- The threaded mouth of a coolant reservoir, through which a filter element 60 mm across is changed.
- Datum: the face on which the screw cap's flange seats; minus is into the reservoir, mm.
- Shell: a stainless tube, 101.6 outside, wall 2, ending at -22. The joint is permanent and must be tight.
- Cap: stainless 316, flange 86 across, thread M72 x 2 from -15 to -4, sealed by an O-ring 74 x 3 under the flange.
- 6 bar working pressure, 9 bar in test; water or 25 % glycol, up to 50 °C.
- Opened by hand spanner at each filter change.
- 500 a year.

The cap's M72 thread is far smaller than the shell's 97.6 mm bore, so the mouth is a separate ring, turned from 316 bar and welded on.

Its rear 6 mm is a skirt with the shell's own section, 101.6 mm outside and 2 mm thick. The weld then joins equal walls, and the thread starts 6 mm away from the heat. Beyond the skirt the ring steps inward to the M72 x 2 thread, which runs for 13.7 mm and takes the whole 11 mm of the cap's thread. The 60 mm filter passes with room to spare. Cap and ring are both of 316, and such threads can gall and seize when they turn dry. The ring is welded on and can't be changed, so the cap's thread must be greased before assembly and at each filter change, with a water-resistant silicone grease that contains PTFE.

The seal lies in a counterbore of 80.6 mm, 2.3 mm deep. The cap's flange lands on metal around it, so the 3 mm cord is always squeezed by 0.7 mm, or 23 %, however hard the cap is tightened.

In test, 9 bar over the skirt's 97.6 mm bore pushes ring and cap outward with 6,730 N. The skirt's 626 mm² carries that at 11 MPa.

CAD program (FreeCAD, mm):

```python
"""Tank ring. The origin is at the weld to the shell, with z toward the cap; the brief's datum lies at z = 22."""

import FreeCAD as App
import Part
from FreeCAD import Vector

TANK_D = 101.6
TANK_WALL = 2
RING_L, RING_LIP, CAP_THREAD, CAP_SEAL = 22, 6, (72, 2), (80.6, 2.3)
RING_SECTION = [(TANK_D / 2, 0), (TANK_D / 2, RING_L - 1), (TANK_D / 2 - 1, RING_L), (CAP_SEAL[0] / 2, RING_L),
                (CAP_SEAL[0] / 2, RING_L - CAP_SEAL[1]), (CAP_THREAD[0] / 2, RING_L - CAP_SEAL[1]), (CAP_THREAD[0] / 2, RING_LIP),
                (TANK_D / 2 - TANK_WALL, RING_LIP), (TANK_D / 2 - TANK_WALL, 0)]

points = [Vector(r, 0, z) for r, z in RING_SECTION]
half_section = Part.Face(Part.makePolygon(points + points[:1]))

result = half_section.revolve(Vector(0, 0, 0), Vector(0, 0, 1), 360)
Part.show(result)
```
